Behind the four compartments of a delivery robot run its cables, and this part keeps the two apart. It lies against two upright frame flanges in one plane, with M3 nuts 185 mm to each side of the middle at heights of 575, 610, 900 and 970 mm above the floor. It must close everything from 513 to 1,037 mm in height and 355 mm in width, within a frame 398 mm wide. A parcel that slides back as the robot starts presses with up to 38 N. Behind it are 40 mm of room to the rear cover, where stick-on cable clamps, 24 mm high, need a flat surface. Two speakers at a height of 950 mm and two buttons at 965 mm reach into this room from the cover and leave as little as 15 mm. The roof is fitted first, and its lower edge hangs behind the part at 1,015 mm. Mass counts. Plan for 1,000 a year.

A flat lid is enough here, so the part is a plain laser-cut blank without bends. It can be tilted in behind the roof's lower edge and screwed down from behind, and the clamps may stick anywhere clear of the speakers and buttons.

It measures 390 x 538 mm and leaves 4 mm to the frame's edge at each side, so that it never stands proud. At 1.21 mm in aluminium it weighs 0.21 m² x 1.21 x 2.7 = 0.7 kg. Steel of the same gauge would weigh 2 kg.

The price of the thin sheet is that it bows when a heavy parcel slides against it. It has only 15 mm of room to do so before it meets the stop button, and 40 - 24 = 16 mm before a clamp meets the cover, and the cables behind need slack; that is to be tried with a full load.

Eight 3.4 mm holes match the M3 nuts, four along each side. The corners are rounded to 5 mm, and powder coat gives the compartments a clean rear wall.

The model, in FreeCAD:

```python
"""Back plate."""

import FreeCAD as App
import Part
from FreeCAD import Vector

THIN = 1.21
CLEAR = {3: 3.4, 4: 4.5, 5: 5.5, 6: 6.6, 8: 9}  # clearance holes, ISO 273 medium


def both(*spots):
    """These points and their mirror images left of the middle."""
    return [(side * x, *rest) for x, *rest in spots for side in (1, -1)]


MID_Z = 775
FRAME_X = 199
FRAME_BACK = 199
DECK_H = 262
PLATE_SCREWS, BACK_SCREWS = both((185, 610), (185, 900)), both((185, 575), (185, 970))
BACK = Vector(0, 1, 0)

plate = Part.makeBox(
    2 * (FRAME_X - 4),
    THIN,
    2 * DECK_H + 14,
    Vector(4 - FRAME_X, FRAME_BACK, MID_Z - DECK_H - 14),
)
corners = [e for e in plate.Edges if e.BoundBox.YLength > THIN / 2]
plate = plate.makeFillet(5, corners)

holes = [
    Part.makeCylinder(CLEAR[3] / 2, THIN + 2, Vector(x, FRAME_BACK - 1, z), BACK)
    for x, z in [*PLATE_SCREWS, *BACK_SCREWS]
]
plate = plate.cut(holes)

result = plate
Part.show(result)
```
